- A robot's camera neck rises through a slot in the top of its equipment tower. Rain falls through too; this part, one on each side, keeps it off the electrical units.
- Datum: deck surface, centre line, and the front edge of the tower's top.
- Slot: 112 mm wide, from the front edge to 139 mm behind it. The top's underside is 186 mm above the deck.
- The neck's uprights and their screw heads reach 51 mm from the centre line. Its feet lie on the deck out to 78 mm, 5 mm thick.
- The units begin 80 mm from the centre line.
- Cable looms must cross from the units to the middle at the front end.
- The tower is slid on from behind, over the fixed neck feet, lifted by 4 mm.
- Load: own weight and shaking. Needed: 120 a year.

Only water and its own weight act on this wall, so a plain laser-cut sheet of 2 mm 5052-H32 is enough. It hangs from the underside of the tower's top, welded there and coated with the tower. With no folds, the same piece serves left and right.

Its inner face stands 57 mm from the centre line, 1 mm outside the slot's edge, so drops from that edge fall on the neck's side. The units are still 21 mm away.

The wall is 125 mm long. It runs 16 mm past the slot's rear end, but starts 30 mm behind the front edge, because the looms pass round there. Slanting rain can enter at that gap; this is the price of the cable way.

At 176 mm high it ends 10 mm above the deck. That clears the neck's 5 mm feet when the tower slides on. The lower corners are rounded by 8 mm, to spare hands and cables.

The part in build123d (millimetres):

```python
"""Splash wall. The deck lies at z = 520, and the front edge of the tower's top at y = -125.
x = 0 is the middle of the sheet, which stands 58 mm from the centre line."""

from build123d import *

LEFT = (1, 0, 0)
SKIN = 2
TOWER_Z = 708
SPLASH_Y = (-95, 30)
SPLASH_Z = 530


def outline(points):
    """A closed outline through corners (u, v) or (u, v, radius)."""
    clockwise = sum(a[0] * b[1] - a[1] * b[0] for a, b in zip(points, [*points[1:], points[0]])) < 0
    with BuildSketch() as sketch:
        Polygon(*[p[:2] for p in (points[::-1] if clockwise else points)], align=None)
        for u, v, radius in (p for p in points if len(p) == 3):
            fillet(sketch.vertices().sort_by_distance((u, v, 0))[0], radius)
    return sketch.sketch


def along_x(sketch, x0, x1, mode=Mode.ADD):
    """Extrudes a side view (y, z)."""
    extrude(Plane.YZ.offset(x0) * sketch, x1 - x0, dir=LEFT, mode=mode)


(front, back), top = SPLASH_Y, TOWER_Z - SKIN
with BuildPart() as wall:
    along_x(outline([(front, SPLASH_Z, 8), (back, SPLASH_Z, 8), (back, top), (front, top)]), -SKIN / 2, SKIN / 2)

result = wall.part
```
